A hollow-shaft motor needs a ring that carries its magnets and closes the magnetic path between them. The ring is bonded on a 38 mm f7 shaft. Round it sit 28 evenly spaced magnets with flat backs, each 4 mm wide, 2 mm thick and 15 mm long, glued on with their outer faces 23.3 mm from the axis. Half of each magnet's flux, at about 1.2 T across its width, turns through the ring to the neighbour on either side. It transmits 2.7 N m at peak and runs at up to 4,560 rpm, indoors and dry, with 5,000 made a year.

The ring must conduct flux, so it has to be magnetic steel. Stainless 420 does that and needs no plating, which would build up on the bore and the magnet seats.

Magnets 2 mm thick with their faces at 23.3 mm put the seats at 21.3 mm, so there are 28 flats, 42.6 mm across. The wall under them is 2.3 mm. Half a magnet's flux, 2 mm at 1.2 T, loads it to about 1 T, well short of saturation.

It is turned from tube, with bore and 42.8 mm outside cut in one chucking so that they run true. A stub left on the end holds the thin ring while the flats are milled, and is then faced off. The flats are only 0.1 mm deep and come out 4.1 mm wide, just enough for a magnet. The bore is 38 H7, which leaves 0.025 to 0.075 mm for adhesive; at 2.7 N m that bond carries under 0.1 MPa. Chamfers of 0.3 mm lead the shaft in.

The part in OpenSCAD (millimetres):

```openscad
// Rotor ring.

$fn = 336;

CORE_BORE = 47.2;
POLES = 28;
ROTOR_L = 15;
RING_BORE = 38;
RING_D = 42.8;
RING_CHAMFER = 0.3;
MAGNET_T = 2;
AIR_GAP = 0.3;
RING_FLATS = CORE_BORE - 2 * (AIR_GAP + MAGNET_T);  // across the flats that seat the magnets
eps = 0.01;

module ring_profile() {
    intersection() {
        circle(d = RING_D);
        rotate(180 / POLES)
            circle(r = RING_FLATS / 2 / cos(180 / POLES), $fn = POLES);
    }
}

// Bore with a chamfer at each end
module bore() {
    cylinder(h = ROTOR_L + 2 * eps, d = RING_BORE, center = true);
    for (end = [0, 1])
        mirror([0, 0, end])
            translate([0, 0, ROTOR_L / 2 - RING_CHAMFER - eps])
                cylinder(
                    h = RING_CHAMFER + 2 * eps,
                    r1 = RING_BORE / 2 - eps,
                    r2 = RING_BORE / 2 + RING_CHAMFER + eps
                );
}

module ring() {
    difference() {
        linear_extrude(height = ROTOR_L, center = true)
            ring_profile();
        bore();
    }
}

ring();
```
